Implements for a slope carrier plug in from above on two upright spigots, 44.45 mm square and 120 mm long. Each spigot has a cross hole for an M10 bolt, 20 mm below its shoulder. Design the receiver for one spigot. It sits against the front face of a steel cross member, 50.8 mm square, and may stand at most 50 mm above it, so that crates still lift over. The bolt runs fore and aft, and its nut, 18.5 mm over the corners, must clear the member's top. One spigot carries half of a 100 kg implement whose centre lies up to 400 mm away, and bumps double that. Rain and soil fall in. Four a year are needed.

A square spigot wants a square tube, and stock sizes offer one that fits: 50.8 mm outside with a 3 mm wall has a 44.8 mm bore, 0.35 mm over the spigot. A 1.9 mm wall would leave 2.5 mm of play, and the implement would rattle. I take S355, sawn square and welded to the member.

The bore's corners are rounded to 3 mm, though, and a sharp-edged spigot would foul each of them by 1 mm. So I ask the implements' designer to round the spigots' four long edges to 3 mm as well, which leaves about 0.25 mm in each corner. Welded tube also has a bead inside that can stand higher than the clearance, so order it with the bead removed, and try a spigot in it before sawing and again after welding.

The load is 50 × 9.81 × 2 × 0.4 = 392 N m. At the bolt hole the tube's section modulus is about 6,590 mm³, so it bends at no more than 60 MPa.

At 130 mm the tube is 10 mm longer than the spigot, and it is open below, so water and soil fall through. Mounted 40 mm proud of the member, it has its 11 mm cross hole, 20 mm below the top, also 20 mm above the member, which leaves the nut nearly 11 mm of room. The bore is masked during coating, since paint would use up the clearance. Left bare, it would rust in the rain and seize the spigot, so grease it after coating and at every change of implement.

The model, in CadQuery:

```python
"""Implement socket. The origin is the tube's middle, 25 mm below the cross member's top; z is up, and +y points aft, to the member."""

import cadquery as cq

TUBE_WALL_HEAVY = 3
CLEARANCE = {3: 3.4, 4: 4.5, 5: 5.5, 6: 6.6, 8: 9, 10: 11, 12: 13.5}
RAIL = 50.8
SOCKET_L, SOCKET_BOLT_Z = 130, 20  # takes a 44.45 square spigot with its edges rounded to 3, held by a cross bolt


def make_tube(w, h, length, wall):
    """A sawn tube along z about its middle."""
    bore = cq.Workplane("XY").box(w - 2 * wall, h - 2 * wall, length).edges("|Z").fillet(wall)
    return cq.Workplane("XY").box(w, h, length).edges("|Z").fillet(2 * wall).cut(bore)


bolt_hole = (
    cq.Workplane("XZ", origin=(0, 0, SOCKET_L / 2 - SOCKET_BOLT_Z))
    .circle(CLEARANCE[10] / 2)
    .extrude(RAIL, both=True)
)
socket = make_tube(RAIL, RAIL, SOCKET_L, TUBE_WALL_HEAVY).cut(bolt_hole)

result = socket
```
